Between a sliding piston and the linkage nose that drives it, a prosthetic knee needs a quiet, replaceable rubbing face. That is this part.

- The piston is stainless steel, 13.95 mm across, with a flat top and a 4 mm hole through its 2.5 mm crown. A spring bears on the crown's underside, so nothing may come through.
- The nose is hard-anodised aluminium, 14 mm wide with a 4 mm radius. Its lowest line is 3 mm above the piston's top with the knee straight.
- It slides about 2 mm to and fro near the centre at every step.
- It always presses, with 60 to 120 N.
- The piston dips into a bush of 14 mm bore, to within 2 mm of its top.
- No grease, no clicking, some moisture and dust.

Steel against an anodised nose would click and wear through the coating, so the face is acetal, which slides dry and quietly. A line contact of 120 N over 11.5 mm on a 4 mm radius gives about 50 MPa, which acetal can bear.

The cap is a disc 3 mm thick, filling the space under the nose. At 12.5 mm across it stays inside the piston's edge and can't touch the bush. The top is flat, so the nose may wander its 2 mm freely, and a 0.5 mm chamfer takes off the edge.

The nose never stops pressing, so the cap needs centring more than holding. A stem 4.08 mm across presses lightly into the 4 mm hole. It is 2.3 mm long, 0.2 mm short of the crown's underside, and also closes the hole to dust.

All of it is turned from rod in one set-up, which keeps stem and disc concentric and needs no mould.

CAD program (build123d, mm):

```python
"""Plunger cap."""

from build123d import *

EDGE = 0.5
LEAD_IN = 0.3
CAP_D, CAP_T, CAP_STEM_D, CAP_STEM_L, CAP_PRESS = 12.5, 3, 4, 2.3, 0.08


def turned(profile):
    """A solid of revolution about z from points (radius, z)."""
    with BuildPart() as part:
        with BuildSketch(Plane.XZ):
            Polygon(*profile, align=None)
        revolve(axis=Axis.Z)
    return part.part


r, stem = CAP_D / 2, (CAP_STEM_D + CAP_PRESS) / 2

result = turned([(0, CAP_T), (0, -CAP_STEM_L), (stem - LEAD_IN, -CAP_STEM_L), (stem, LEAD_IN - CAP_STEM_L), (stem, 0), (r, 0), (r, CAP_T - EDGE), (r - EDGE, CAP_T)])
```
